At the bottom of each steel sleeve in a centrifuge rotor, this part supports a round-ended sample tube, which presses on it along the sleeve with about 360 N at full speed. Measured from the sleeve's mouth, the tube's end, with a radius of 8 mm, rests 97 mm deep; the sleeve's inside narrows from radius 8.6 mm at 91 mm to radius 3 mm at its floor, 99 mm deep, with 2 mm corners. It meets spilt samples, is autoclaved at 121 °C in place, and is needed 16,000 times a year.

Steam at 121 °C points to EPDM, and a small solid shape in these numbers to compression moulding.

Without a cushion the tube's round end would bear on the sleeve's steel cone along a thin line. The cushion fills the cone's tip and has a dish of the tube's own 8 mm radius, so the load spreads. The dish is about 13.2 mm across, or 137 mm², and 360 N on it is 2.6 MPa. That is a lot for free rubber, but here steel surrounds it and it has little room to flow. The steel cone must also stand clear of the tube. With the tube 97 mm deep, it would be only 0.19 mm from the tube's round end, too little for rubber between them. The sleeve leans by 38° in the rotor, so the tube is also pressed against the sleeve's outer side, with 360 N / tan 38° = 460 N. It has 0.6 mm of play there, and a shift of 0.23 mm would bring its round end onto that cone. The dish therefore sits 1 mm higher, and the tube rests 96 mm deep. The brief has 97 mm, so the lead engineer must agree to this. It costs 1 mm of room for caps: those of 18 mm clear each other on tubes up to 108 mm overall, instead of 109 mm. Where the tube comes nearest the cone there is 0.8 mm of rubber between them, and room for 0.3 mm when the tube lies against the sleeve's side. From there it would have to sink 0.5 mm to touch the steel. Reckoned as a block gripped on both faces, with 137 mm² loaded and only the rim's 42 mm² free, even a soft rubber of 50 Shore A has a stiffness of about 35 MPa, so the tube sinks by 3 mm × 2.6 / 35 = 0.2 mm.

It is 6.5 mm high, with 3 mm of rubber under the tube's lowest point. That takes the rubber just past the spot where the tube is nearest the cone, 92.6 mm deep; a 3.5 mm cushion would end 2.9 mm below it and bear 15 MPa. At 6.5 mm the dish still leaves a rim 0.9 mm wide, thick enough to mould. The outside follows the sleeve's taper and rounded corner, so the piece centres itself and needs no glue.

The model, in CadQuery:

```python
"""Cushion. It fills the sleeve's tip and cradles the tube's round end; its origin is the middle of the sleeve's mouth, and z points out of the sleeve."""

import cadquery as cq

SLEEVE_BORE = 17.2
TUBE_DEPTH = 96  # keeps the tube's round end 0.8 off the sleeve's cone; at 97 it would be 0.19
SLEEVE_L = 99
SLEEVE_STRAIGHT = 91
SLEEVE_TIP_R = 3
SLEEVE_CORNER = 2
CUSHION_H, CUSHION_DISH = 6.5, 8  # high enough to lie between tube and cone where they are nearest

top_r = SLEEVE_TIP_R + (SLEEVE_BORE / 2 - SLEEVE_TIP_R) * CUSHION_H / (SLEEVE_L - SLEEVE_STRAIGHT)
profile = (
    cq.Sketch()
    .polygon([
        (0, -SLEEVE_L),
        (SLEEVE_TIP_R, -SLEEVE_L),
        (top_r, CUSHION_H - SLEEVE_L),
        (0, CUSHION_H - SLEEVE_L),
        (0, -SLEEVE_L),
    ])
    .vertices(cq.selectors.NearestToPointSelector((SLEEVE_TIP_R, -SLEEVE_L, 0)))
    .fillet(SLEEVE_CORNER)
)
dish = cq.Workplane("XY", origin=(0, 0, CUSHION_DISH - TUBE_DEPTH)).sphere(CUSHION_DISH)
cushion = cq.Workplane("XZ").placeSketch(profile).revolve(360, (0, 0, 0), (0, 1, 0)).cut(dish)

result = cushion
```
